In a telescoping stand, a 22.225 mm tube slides inside one with a 24.0 mm bore, and this part guides the foot of the inner tube. Two are used per joint, one on each side, 100,000 a year. The inner tube has a 0.7 mm wall and a 5.2 mm cross hole through both sides, 22.5 mm above its foot; another tube slides inside it, so nothing may stand into its bore. At the top of the outer tube a collar narrows to 22.425 mm, and the part must strike it before the tube is pulled out. The joint carries 2 N m of bending, and the outer tube may be squeezed slightly oval by clamps. Assembly is by hand, before the inner tube goes into the outer one.

The gap between the tubes is 0.89 mm a side. A shell 0.7 mm thick fills most of it and leaves 0.375 mm of play across the diameter, so it still passes where a clamp squeezes the outer tube.

It is just under a half cylinder, so two go on from the sides with 2 mm gaps between their edges. A 5 mm peg on the inside sits in the tube's cross hole and ends flush with its bore. Once the shells are inside the outer tube they can't come off, so they need no glue.

Length sets the guiding force: over 45 mm, 2 N m becomes a pair of 44 N forces at the ends. The upper edge stands 0.6 mm a side beyond the collar's bore, and so stops the tube. A 0.2 mm chamfer leads the lower edge in.

I mould it in plain nylon, PA6, which slides well on anodised aluminium.

The part in FreeCAD (millimetres):

```python
"""Large guide shell."""

import FreeCAD as App
import Part
from FreeCAD import Vector

TUBE_D = (25.4, 22.225, 19.05, 15.875)
TUBE_WALL = 0.7
SHELL_L = 45
SHELL_T = 0.7
PEG_D = 5


def make_cylinder(r):
    # seam on the -X side, away from the half that is kept
    return Part.makeCylinder(r, SHELL_L).rotated(Vector(0, 0, 0), Vector(0, 0, 1), 180)


def make_guide_shell(k):
    r = TUBE_D[k] / 2
    shell = make_cylinder(r + SHELL_T)
    bottom = [e for e in shell.Edges if e.CenterOfMass.z < 0.1]
    shell = shell.makeChamfer(0.2, bottom)  # leads it into the outer tube
    shell = shell.cut(make_cylinder(r))
    half = Part.makeBox(2 * r, 4 * r, 4 * SHELL_L, Vector(1, -2 * r, -2 * SHELL_L))
    peg = Part.makeCylinder(
        PEG_D / 2,
        2 * TUBE_WALL + 0.2,
        Vector(r - 2 * TUBE_WALL, 0, SHELL_L / 2),
        Vector(1, 0, 0),
    )
    bore = make_cylinder(r - TUBE_WALL)
    return shell.common(half).fuse(peg).cut(bore)


result = make_guide_shell(1)
Part.show(result)
```
